Inside a robot's forearm, motor cables run beside moving toothed belts. This part keeps them apart and gives the cables something to be tied to. Datum: elbow axis x = 0, centre line y = 0, inner floor z = 0.

- An 80 mm pulley turns at x = −161, its rim reaching y = 40 and z = 40.5.
- The forearm's side wall is at y = 55; cables up to 6 mm thick run just inside it, stacked.
- Forward of x = −190 the roll motor's leads must cross over above z = 27.
- Two M3 screws come up through the floor at (−254, 33) and (−119, 33), and end 4 mm above it. Nobody can hold a nut there.
- Cable ties, 5 mm wide, must pass round it at x = −102 and x = −238.
- The ceiling is at z = 52.
- Vibration, some grease. 150 needed a year.

Between pulley rim and side wall there are 15 mm, and the cables need 6. A 2 mm sheet standing at y = 42.5 to 44.5 leaves 2.5 mm to the pulley and 10.5 mm for the cables. Galvanised steel of that thickness is stiff enough to tie cables to, and is laser cut.

The wall reaches z = 45 mm beside the pulley and steps down to 27 mm at x = −190, where the motor leads cross. Its lower edge stands 5 mm off the floor, so a tie can be threaded beneath it anywhere beside the feet.

Two feet, each 16 mm wide, are folded toward the belts in one stroke. They lie flat on the floor, clear of the belts, and leave the cable side smooth. Clinch nuts M3 in the feet take the screws from below, so no hand is needed inside. Both tie positions lie clear of the feet.

CAD program (CadQuery, mm):

```python
"""Cable guard."""

import cadquery as cq

SHEET = 2
BEND_R = 2
CLINCH_HOLE = 4.2  # for self-clinching nuts and standoffs M3
GUARD_Y, GUARD_FRONT, GUARD_STEP, GUARD_REAR = 44.5, -262, -190, -95  # wall between the roll belts and the cables
GUARD_EDGE, GUARD_LOW, GUARD_HIGH, GUARD_TOE, GUARD_FOOT = 5, 27, 45, 27, 16
GUARD_SCREWS = [(GUARD_FRONT + GUARD_FOOT / 2, 33), (-119, 33)]


def guard_top():
    """The guard's upper edge from the rear on: high beside the large pulley, low where the roll motor's leads cross it."""
    return [(GUARD_REAR, GUARD_EDGE), (GUARD_REAR, GUARD_HIGH), (GUARD_STEP, GUARD_HIGH), (GUARD_STEP, GUARD_LOW), (GUARD_FRONT, GUARD_LOW)]


inside = GUARD_Y - SHEET
step_corners = cq.selectors.BoxSelector(
    (GUARD_FRONT - 1, inside - 1, GUARD_LOW - 1), (GUARD_STEP + 1, GUARD_Y + 1, GUARD_HIGH + 1)
)
guard = (
    cq.Workplane("XZ", origin=(0, inside, 0))
    .polyline([*guard_top(), (GUARD_FRONT, GUARD_EDGE)])
    .close()
    .extrude(-SHEET)
    .edges("|Y")
    .edges(step_corners)
    .fillet(4)
    .edges("|Y and >X")
    .fillet(2)
)

for x, _ in GUARD_SCREWS:
    foot = (
        cq.Workplane("YZ", origin=(x, 0, 0))
        .moveTo(GUARD_TOE, 0)
        .lineTo(GUARD_Y - BEND_R - SHEET, 0)
        .tangentArcPoint((BEND_R + SHEET, BEND_R + SHEET))
        .lineTo(GUARD_Y, GUARD_EDGE)
        .lineTo(inside, GUARD_EDGE)
        .lineTo(inside, SHEET + BEND_R)
        .tangentArcPoint((-BEND_R, -BEND_R))
        .lineTo(GUARD_TOE, SHEET)
        .close()
        .extrude(GUARD_FOOT / 2, both=True)
    )
    guard = guard.union(foot)

guard = guard.cut(cq.Workplane("XY").pushPoints(GUARD_SCREWS).circle(CLINCH_HOLE / 2).extrude(SHEET))

result = guard
```
